The front of a robot's cabinet is a thin plastic panel, 3 mm thick and about 1.3 kg, with no fixings of its own. This part holds its lower edge to the frame and also carries two radars that look out through it. Take as datum the level metal flange behind the panel's foot, and the cabinet's front line. The panel starts level with the flange at that line and leans back 10.5 degrees, with a lower rim that is bevelled: over its first 20 mm it comes 13 mm forward, square to the lean. Under holes in the flange lie two M4 threads, 44 mm behind the line and 40 mm either side of the middle. Each radar is 18 mm deep, 42 wide and 16 high; its face stands 1 mm ahead of the line, its centre 36 mm up and 90 mm off the middle. Expect light knocks. Annual need: 20.

The front edge has to fit the inside of a formed, leaning panel, and the same piece must hold two radars in exact places. Printing gives both without a tool, and 20 pieces a year would not repay one. PETG is tough enough for knocks.

The base is a bar 14 mm thick and 230 mm wide, just enough to stand under both radars. Its front follows the panel's inner face and bevel, which gives the adhesive an even joint. Two 4.5 mm holes take long M4 screws down through the flange.

At each side a block rises to 30 mm above the flange. A pocket 2 mm deep in its top, with 0.3 mm of play all round, locates the radar while it is glued, and leaves the rest of its face free toward the panel.

The piece prints flat on its base. The blocks then grow straight up, and the bar's layers lie in the plane in which a knock pushes it.

The part in build123d (millimetres):

```python
"""Lower lug. x runs forward and z up from the floor under the cabinet's middle: the flange's top is at z = 563, the front line at x = 502."""

from functools import cache
from math import cos, radians, sin, sqrt
from build123d import *

BODY_X, BODY_Y, CORNER_R, ROOF_Z, ROOF_R = 502, 325, 78, 1200, 55  # half length and half width of the grey shell
CORNER_Y = BODY_Y - CORNER_R
COVER_T = 2.28
RAKE_Z, RAKE = 565, 10.5  # the dark panel lies on a plane that leans back from here
FACE_T, FACE_BEVEL, FACE_RISE, FACE_CENTRE = 3.05, 20, 13, 400
FACE_CROWN = ((0.88, 21), (0.66, 28), (0.3, 32))  # size of the outline, height over the rim
RADAR = (18, 42, 16)
FRONT_RADAR = (503, 90, 599)
SHELF_Z = RAKE_Z - 2 - COVER_T
LUG_W, LOWER_LUG_W, LUG_T, LUG_SCREW_Y, LUG_FOOT_X = 120, 230, 14, 40, 448
CLEAR = {2: 2.4, 2.5: 2.9, 3: 3.4, 4: 4.5, 5: 5.5, 6: 6.6, 8: 9, 10: 11}
DOWN = (Align.CENTER, Align.CENTER, Align.MAX)


def outline(points, plane=Plane.XY):
    """A closed outline. A third number rounds that corner, or chamfers it if negative."""
    with BuildSketch(plane) as sketch:
        with BuildLine():
            Polyline([p[:2] for p in points], close=True)
        make_face()
        for x, y, *edge in points:
            if edge and edge[0]:
                corner = sketch.vertices().sort_by_distance((x, y, 0))[0]
                fillet(corner, edge[0]) if edge[0] > 0 else chamfer(corner, -edge[0])
    return sketch.sketch


def block(x, y, z, mode=Mode.ADD):
    with Locations((sum(x) / 2, sum(y) / 2, sum(z) / 2)):
        Box(abs(x[1] - x[0]), abs(y[1] - y[0]), abs(z[1] - z[0]), mode=mode)


def drilled(places, d, depth):
    with Locations(*places):
        Cylinder(d / 2, depth, align=DOWN, mode=Mode.SUBTRACT)


def rounded(x, z, r):
    return [(x[0], z[0], r), (x[1], z[0], r), (x[1], z[1], r), (x[0], z[1], r)]


def span(width):
    return -width / 2, width / 2


LUG_LOW_SCREWS = [Pos(LUG_FOOT_X + 10, y, SHELF_Z + COVER_T + LUG_T) for y in (-LUG_SCREW_Y, LUG_SCREW_Y)]
RAKED = Plane((BODY_X, 0, RAKE_Z), x_dir=(0, 1, 0), z_dir=(cos(radians(RAKE)), 0, sin(radians(RAKE))))
EYE_BACK = CORNER_R - 14
FRONT_EYES = [Pos(FRONT_RADAR[0] - EYE_BACK, side * FRONT_RADAR[1], FRONT_RADAR[2]) for side in (-1, 1)]  # the dark panel is one wavelength thick


def face_outline(inset, size, height):
    """The dark panel's outline in its own plane: the shell's cut through the rake, drawn in by inset and scaled by size."""
    # Its top corners keep the radius of the cabinet's rolled roof, and its lower edge is straight like the flange's fold
    lean = sin(radians(RAKE))
    wide, top, low, r = BODY_Y - inset, (ROOF_Z - RAKE_Z) / cos(radians(RAKE)) - inset, inset - 2, ROOF_R - inset
    flank = lambda v, slant: (CORNER_Y + sqrt(CORNER_R**2 - (CORNER_R - v * lean) ** 2) - inset / cos(radians(slant)) + 1, v)
    with BuildSketch() as shape:
        with BuildLine():
            sweep = Spline((CORNER_Y + 13 - 0.7 * inset, low), flank(70, 22), flank(200, 8), (wide, CORNER_R / lean), tangents=((0.58, 1), (0, 1)))
            Line(sweep @ 1, (wide, top - r))
            RadiusArc((wide, top - r), (wide - r, top), -r)
            mirror(about=Plane.YZ)
            Line((wide - r, top), (r - wide, top))
            Line(sweep @ 0, (-(sweep @ 0).X, low))
        make_face()
    return Pos(0, 0, height) * scale(shape.sketch, size, about=(0, FACE_CENTRE, 0), mode=Mode.PRIVATE)


@cache
def face_body(wall=0, below=0):
    """The dark panel as a solid, or the room inside a wall; below runs the bevel on under the rim."""
    slope = FACE_BEVEL / FACE_RISE
    rim, drop = wall * sqrt(1 + slope**2), 0.97 * wall
    crease = face_outline(FACE_BEVEL + rim - slope * drop, 1, FACE_RISE - drop)
    with BuildPart() as face:
        loft([face_outline(rim - slope * below, 1, -below), crease], ruled=True)
        loft([crease, *(face_outline(FACE_BEVEL + rim - slope * drop, size, height - wall) for size, height in FACE_CROWN)])
    return face.part


back = LUG_FOOT_X
low = SHELF_Z + COVER_T
width = LOWER_LUG_W
screws = LUG_LOW_SCREWS
m = 4
eyes = FRONT_EYES

with BuildPart() as lug:
    block((back, BODY_X + 10), span(width), (low, low + LUG_T))
    for eye in eyes:  # a cradle for each radar that looks ahead
        seat = FRONT_RADAR[2] - RADAR[2] / 2
        with Locations((FRONT_RADAR[0] - RADAR[0] / 2, eye.position.Y, seat + 2)):
            Box(RADAR[0] + 5, RADAR[1] + 5, seat + 2 - low, align=DOWN)
            Box(RADAR[0] + 0.6, RADAR[1] + 0.6, 2, align=DOWN, mode=Mode.SUBTRACT)
    with BuildPart(mode=Mode.PRIVATE) as room:
        add(RAKED.location * face_body(FACE_T, 1))
        extrude(outline(rounded(span(2 * LUG_W), (-100, 700), 1), RAKED.offset(-0.5)), -200)
    add(room.part, mode=Mode.INTERSECT)
    drilled(screws, CLEAR[m], LUG_T)

result = lug.part
```
